A round indoor robot that drives toward 270° needs a removable white cover from 196.5° to 308° (anticlockwise about its axis, z from the floor), between a bumper of radius 270 with its top at z = 60.5 and a laser slit from z = 210 to 220, whose laser stands at 270°, radius 175; inside lies a plate of radius 256 from z = 150 to 155, notched for this cover to 248.5 mm from the axis, from 12 mm before 191.5° to 42 mm past it, and the rim over the slit has a 4.5 mm hole at 305°, radius 244. It holds an ultrasonic sensor at 222°, z = 126 (two 14 mm eyes 25 apart, screws 54 apart) and a camera at 275°, z = 100 (eyes of 13, 10 and 18 mm at -24, 2 and 22, screws 84 apart, lead out at z = 130), all eyes 11 mm long. At 191.5° a narrow panel with its back at radius 257.5 is screwed to it by M4 at z = 115 and 147, and at z = 179 through it to a post faced at radius 254.5; 30 a year.

Thirty covers a year don't pay for a mould, and this one has undercuts, bosses and seats facing several ways. I print it in PA12 powder and paint it white.

The skin is 3 mm thick at radius 265, inside the bumper's line, and its foot clears the bumper by 1.5 mm. Three forks grip the plate's edge with 0.5 mm of play, so the cover pushes on from outside. One boss crosses the slit to the rim at 305°, 35° off the line of travel. Seen from the laser it stands 80° aside and hides 4°, and a driver reaches its screw from above. It takes a threaded insert.

The sensors need flat seats on a curved wall. Pads at radius 252 bring the 11 mm eyes to 263, just inside the skin.

A 3 mm tongue reaches behind the narrow panel and fills the gap between its back and the post. It has two inserts for the panel's own screws and a clearance hole for the one that goes on into the post.

The model, in CadQuery:

```python
"""Near shell."""

import math
import cadquery as cq

CLEAR = {3: 3.4, 4: 4.5, 5: 5.5, 6: 6.6, 8: 9}  # clearance holes, ISO 273
PILOT = 2.3  # for 2.9 tapping screws in plastic


def span(size, middle=0):
    return middle - size / 2, middle + size / 2


BASE_R, SHELL_WALL, SHELL_BOTTOM, SHELL_TOP, SHELL_TUCK = 265, 3, 62, 210, 4
SHELL_ARC = (196.5, 308)
SHELL_RIBS = (209, 255, 305)
SHELL_LUGS = (305,)  # off the line of travel, and open to a driver from above
SHELL_CORNER = 12
LUG_R, LUG_D, LUG_H, INSERT_D, INSERT_L = 244, 10, 8, 5, 8
FORK_REACH, FORK_T, FORK_PLAY = 8, 4, 0.5
SONAR_ANGLE, SONAR_Z, SONAR_PITCH, SONAR_D = 222, 126, 25, 14
CAMERA_ANGLE, CAMERA_Z, CAMERA_EYES, CAMERA_LEAD_Z = 275, 100, ((-24, 13), (2, 10), (22, 18)), 130
CAMERA_SLOT, CAMERA_SLOT_AT = (18, 3), (20, 22)
SENSOR_SEAT = 252
SONAR_EARS = 27
CAMERA_EARS = 42
HATCH_ANGLE = 191.5
HATCH_SCREW_Z, TONGUE_SCREW_Z, HATCH_BACK = 179, (147, 115), 7.5
PANEL_POST_FACE = BASE_R - HATCH_BACK - SHELL_WALL
DECK_Z = 240
DECK_T = 10
DECK_UNDER = DECK_Z - DECK_T
RIM_T = 10
INNER_R, INNER_UNDER, INNER_T = 256, 150, 5
INNER_Z = INNER_UNDER + INNER_T


def block(plane, xs, ys, zs):
    return (
        cq.Workplane(plane)
        .transformed(offset=(xs[0], ys[0], zs[0]))
        .box(xs[1] - xs[0], ys[1] - ys[0], zs[1] - zs[0], centered=False)
    )


def pegs(plane, d, length, points, start=0):
    return cq.Workplane(plane).workplane(offset=start).pushPoints(points).circle(d / 2).extrude(length)


def outline(points):
    """A sketch through corners (u, v) or (u, v, radius)."""
    corners = [p[:2] for p in points]
    sketch = cq.Sketch().polygon(corners + corners[:1])
    for u, v, r in (p for p in points if len(p) == 3):
        sketch = sketch.vertices(cq.selectors.NearestToPointSelector((u, v, 0))).fillet(r).reset()
    return sketch


def rounded(w, h, r):
    return cq.Sketch().rect(w, h).vertices().fillet(r).reset()


def radial(angle):
    """A level plane with x pointing outward at this angle."""
    a = math.radians(angle)
    return cq.Plane((0, 0, 0), (math.cos(a), math.sin(a), 0), (0, 0, 1))


def facing(angle, r, z):
    """A plane on the shell: x along its girth, y up, z outward."""
    c, s = math.cos(math.radians(angle)), math.sin(math.radians(angle))
    return cq.Plane((r * c, r * s, z), (-s, c, 0), (c, s, 0))


def sensor_seat(body, plane, eyes, ears):
    pad = cq.Workplane(plane).placeSketch(rounded(2 * ears + 10, 24, 4)).extrude(BASE_R - SENSOR_SEAT)
    body = body.union(pad.intersect(cq.Workplane("XY").circle(BASE_R - 1).extrude(SHELL_TOP)))
    for x, d in eyes:
        body = body.cut(pegs(plane, d + 0.6, 20, [(x, 0)]))
    return body.cut(pegs(plane, PILOT, 7.5, [(ears, 0), (-ears, 0)]))


RIM_UNDER = DECK_UNDER - RIM_T
SONAR_EYES = ((-SONAR_PITCH / 2, SONAR_D), (SONAR_PITCH / 2, SONAR_D))

first, last = SHELL_ARC
turn = (HATCH_ANGLE + last) / 2 - 45  # the shell is built about the diagonal of its own frame
inside = BASE_R - SHELL_WALL
wall = [(BASE_R - SHELL_TUCK, SHELL_BOTTOM), (BASE_R, SHELL_BOTTOM + 12, 40), (BASE_R, SHELL_TOP, 4), (inside - 4, SHELL_TOP), (inside - 4, SHELL_TOP - SHELL_WALL),
        (inside, SHELL_TOP - SHELL_WALL, 1), (inside, SHELL_BOTTOM + 12, 37), (inside - SHELL_TUCK, SHELL_BOTTOM)]
part = (
    cq.Workplane("XZ")
    .placeSketch(outline(wall))
    .revolve(last - first, (0, 0, 0), (0, 1, 0))
    .rotate((0, 0, 0), (0, 0, 1), first - turn)
)

for angle in SHELL_RIBS:
    plane = radial(angle - turn)
    part = (
        part
        .union(block(plane, (inside - 4, inside + 1), span(2.5), (SHELL_BOTTOM + 20, SHELL_TOP - 2)))  # rib
        .union(block(plane, (INNER_R - FORK_REACH, inside + 1), span(LUG_D), (INNER_UNDER - FORK_T, INNER_Z + FORK_T)))  # fork on the inner plate's edge
        .cut(block(plane, (0, INNER_R + FORK_PLAY), span(LUG_D), (INNER_UNDER - FORK_PLAY, INNER_Z + FORK_PLAY)))
    )

for angle in SHELL_LUGS:
    plane = radial(angle - turn)
    part = (
        part
        .union(block(plane, (LUG_R, inside + 0.5), span(LUG_D), (SHELL_TOP - LUG_H - 1, SHELL_TOP - 1)))  # lug and boss, screwed to the top rim from above
        .union(pegs(plane, LUG_D, -(RIM_UNDER - SHELL_TOP + LUG_H + 1), [(LUG_R, 0)], RIM_UNDER))
        .cut(pegs(plane, INSERT_D, -(INSERT_L + 1.5), [(LUG_R, 0)], RIM_UNDER))
    )

part = sensor_seat(part, facing(SONAR_ANGLE - turn, SENSOR_SEAT, SONAR_Z), SONAR_EYES, SONAR_EARS)

camera = facing(CAMERA_ANGLE - turn, SENSOR_SEAT, CAMERA_Z)
part = sensor_seat(part, camera, CAMERA_EYES, CAMERA_EARS)
part = part.cut(pegs(camera, 9, 20, [(0, CAMERA_LEAD_Z - CAMERA_Z)]))
part = part.cut(cq.Workplane(camera).center(*CAMERA_SLOT_AT).placeSketch(rounded(*CAMERA_SLOT, 1)).extrude(20))

reach = SHELL_CORNER + 1
corner = outline([(-1, 1), (reach, 1), (reach, 0.1), (-0.1, 0.1, SHELL_CORNER), (-0.1, -reach), (-1, -reach)])
part = part.cut(cq.Workplane(facing(first - turn, BASE_R, SHELL_TOP)).placeSketch(corner).extrude(12, both=True))

post = facing(HATCH_ANGLE - turn, PANEL_POST_FACE, 0)
heights, bosses = (min(TONGUE_SCREW_Z) - 8, HATCH_SCREW_Z + 8), [(0, z) for z in TONGUE_SCREW_Z]
part = (
    part
    .union(block(post, (-8, 33), heights, (0, SHELL_WALL)))  # tongue: the service panel is screwed to it, and through it to the post
    .union(block(post, (25, 33), heights, (0, 7)))
    .cut(pegs(post, CLEAR[4], SHELL_WALL, [(0, HATCH_SCREW_Z)]))
    .union(pegs(post, LUG_D, -INSERT_L, bosses, SHELL_WALL))
    .cut(pegs(post, INSERT_D, -INSERT_L, bosses, SHELL_WALL))
)

result = part
```
